- One of two brackets by which a pellet silo hangs in its stand.
- Datum: the silo's axis, and z = 0 on top of the stand's rails.
- The silo is a 560 mm cylinder of 1.5 mm stainless sheet; the lug is fixed to it.
- The rail is a 40 mm square tube, centred 325 from the axis. An M10 bolt goes down through its middle, in a sleeve of 12 bore and 20 outside that is welded into the rail.
- Load: 1 kN per lug with the silo full to its lid.
- The bolt is fitted from above with a spanner.
- Indoors, dry.
- 240 a year.

The bolt stands 45 mm outside the silo's skin, so each lug has to bring 45 N m into a sheet only 1.5 mm thick. A flat 5 mm tongue, 76 wide, would see about 140 MPa and would kink the skin along one line.

I fold the lug into a channel instead, 76 wide and 42 high, from 5 mm sheet. The two cheeks take the bending, at about 15 MPa, and spread it over 42 mm of the silo's height. The material is 304, like the silo, so the two weld without trouble.

The floor is cut to the silo's 280 mm radius, and the cheeks end where they meet the skin. Toward the outer end they slope down to 25 mm. The floor reaches 16 mm past the bolt, and its 12 mm hole gives the M10 some play when silo and stand are brought together.

The model, in OpenSCAD:

```openscad
// Silo lug. A channel with sloping cheeks; its floor and its cheeks are fitted to the shell.
// It is drawn where it stands: z runs from the floor, and the top of the rails, the brief's z = 0, lies at STAND_H.

$fn = 96;
eps = 0.01;

SILO_D = 560;
STAND_H = 1440;
STAND_LEGS = [325, 275];

SLEEVE = [12, 20];  // bore and outside of the rail's sleeve, which keeps the bolt from crushing the rail
LUG_W = 76;
LUG_H = 42;
LUG_T = 5;
LUG_TOE = 25;

r = SILO_D / 2;
half = LUG_W / 2;
end = STAND_LEGS[0] + 16;
top = STAND_H + LUG_H;
bend_h = 2 * LUG_T + 2;

// where the shell meets a line that lies inset from the lug's side
function shell_x(inset) = sqrt(pow(r, 2) - pow(half - inset, 2));

cheek = shell_x(LUG_T);
bend = shell_x(bend_h);

// A rectangle with round lower corners
module trough(half, low, high, radius) {
    hull() {
        for (side = [-1, 1])
            translate([side * (half - radius), low + radius])
                circle(radius);
        translate([-half, high - 1])
            square([2 * half, 1]);
    }
}

// The section of the folded sheet, in (y, z)
module folded() {
    difference() {
        trough(half, STAND_H, top, 2 * LUG_T);
        trough(half - LUG_T, STAND_H + LUG_T, top + 1, LUG_T);
    }
}

difference() {
    translate([cheek, 0, 0])
        rotate([90, 0, 90])
            linear_extrude(end - cheek)
                folded();

    // the bends stand back from the shell
    translate([cheek - 1, -half - 1, STAND_H - 1])
        cube([bend - cheek + 1, LUG_W + 2, bend_h + 1]);

    // the floor follows the shell
    translate([0, 0, STAND_H - 1])
        cylinder(h = LUG_T + 1 + eps, d = SILO_D, $fn = 720);

    // the cheeks slope down to the toe
    rotate([90, 0, 0])
        linear_extrude(LUG_W + 2, center = true)
            polygon([
                [r + 8, top],
                [end, STAND_H + LUG_TOE],
                [end + 1, STAND_H + LUG_TOE],
                [end + 1, top + 1],
                [r + 8, top + 1]
            ]);

    translate([STAND_LEGS[0], 0, STAND_H - 1])
        cylinder(h = LUG_T + 2, d = SLEEVE[0]);
}
```
